This piece spreads the load of a welding robot of about 207 kg onto a concrete floor. 400 a year.

Datum: centre of the robot's foot, x to the rear.
- The foot is a 300 mm square iron casting. Its four M16 screws stand on a 260 mm square and reach 21 mm below its underside.
- Two 8 mm dowels locate it, at (-138, 95) and (95, -138), reaching 20 mm down.
- Behind the foot a connector box 280 mm wide runs out to x = 362, its underside level with the foot's.
- Four M16 floor anchors hold everything. A fitter must be able to retighten them with the robot standing.
- A hard stop of the arm tilts the robot with up to 3,000 N m, in any direction.
- Indoor floor with dust and spatter.

The anchors must be reachable, so they go outside the foot. The box blocks the rear, so the plate grows sideways: a 330 mm square with two wings 250 mm wide, 430 mm across in all. The anchors sit at ±95 and ±188 mm, their centres 38 mm outside the foot's edge.

Tilting over the front or rear edge is worst. Two anchors then pull on a lever of 95 + 165 = 260 mm, which gives 3,000 / 0.26 / 2 = 5.8 kN each. The lifting foot pulls the plate up by its screws, 188 - 130 = 58 mm inside the anchors. Over half a wing that bends the plate to 5,800 × 58 / (125 × 30² / 6) = 18 MPa, so S235 is ample.

The 30 mm thickness comes from the threads. The foot screws go straight into the plate for 21 mm, with 9 mm to spare above the floor. Flame cutting suits this thickness and outline. The holes are then drilled in a jig, and the two dowel holes reamed to 0.02 mm under size for a press fit.

The model, in build123d:

```python
"""Base plate."""

import math
from build123d import *

CLEAR = {3: 3.4, 4: 4.5, 5: 5.5, 6: 6.6, 8: 9, 10: 11, 16: 18}  # holes for screws


def grid(width, height, u=0, v=0):
    return [(u + i * width / 2, v + j * height / 2) for i, j in ((-1, -1), (1, -1), (1, 1), (-1, 1))]


DOWEL_GRIP = 0.02
PLATE_SIZE, PLATE_T = 330, 30
PLATE_WINGS, PLATE_ANCHORS = (250, 430), grid(190, 376)  # the M16 floor anchors stand clear of the foot
ANCHORS = grid(260, 260)
FOOT_PINS = [(-138, 95), (95, -138), (-95, -138), (95, 138)]
FOOT_PIN_D = 8


def outline(corners):
    """A face through corners (u, v, radius)."""
    edges, ends = [], []
    for (a, b, c) in zip(corners[-1:] + corners[:-1], corners, corners[1:] + corners[:1]):
        p, radius = Vector(*b[:2]), b[2]
        back, on = (Vector(*a[:2]) - p).normalized(), (Vector(*c[:2]) - p).normalized()
        half = math.radians(back.get_angle(on)) / 2
        ends.append((p + back * radius / math.tan(half), p + on * radius / math.tan(half), p + (back + on).normalized() * (radius / math.sin(half) - radius)))
    for (start, end, middle), following in zip(ends, ends[1:] + ends[:1]):
        if (start - end).length > 1e-6:
            edges.append(Edge.make_three_point_arc(start, middle, end))
        if (following[0] - end).length > 1e-6:
            edges.append(Edge.make_line(end, following[0]))
    return Face(Wire(edges))


def prism(plane, corners, z0, z1):
    return Solid.extrude(plane.offset(z0) * outline(corners), plane.z_dir * (z1 - z0))


def rod(plane, diameter, z0, z1, spot=(0, 0)):
    return Solid.make_cylinder(diameter / 2, abs(z1 - z0), Plane(plane.from_local_coords((*spot, min(z0, z1))), x_dir=plane.x_dir, z_dir=plane.z_dir))


def cut(*solids):
    add(list(solids), mode=Mode.SUBTRACT)


def holes(plane, diameter, z0, z1, spots=((0, 0),)):
    cut(*[rod(plane, diameter, z0, z1, spot) for spot in spots])


PLATE_PLAN = [(way * x / 2, way * y / 2, 10) for way in (1, -1)
              for x, y in [(PLATE_SIZE, PLATE_SIZE), (PLATE_WINGS[0], PLATE_SIZE), PLATE_WINGS, (-PLATE_WINGS[0], PLATE_WINGS[1]), (-PLATE_WINGS[0], PLATE_SIZE), (-PLATE_SIZE, PLATE_SIZE)]]

with BuildPart() as plate:
    add(prism(Plane.XY, PLATE_PLAN, -PLATE_T, 0))
    holes(Plane.XY, 16, -PLATE_T, 0, ANCHORS)
    holes(Plane.XY, FOOT_PIN_D - DOWEL_GRIP, -PLATE_T, 0, FOOT_PINS[:2])
    holes(Plane.XY, CLEAR[16], -PLATE_T, 0, PLATE_ANCHORS)

result = plate.part
```
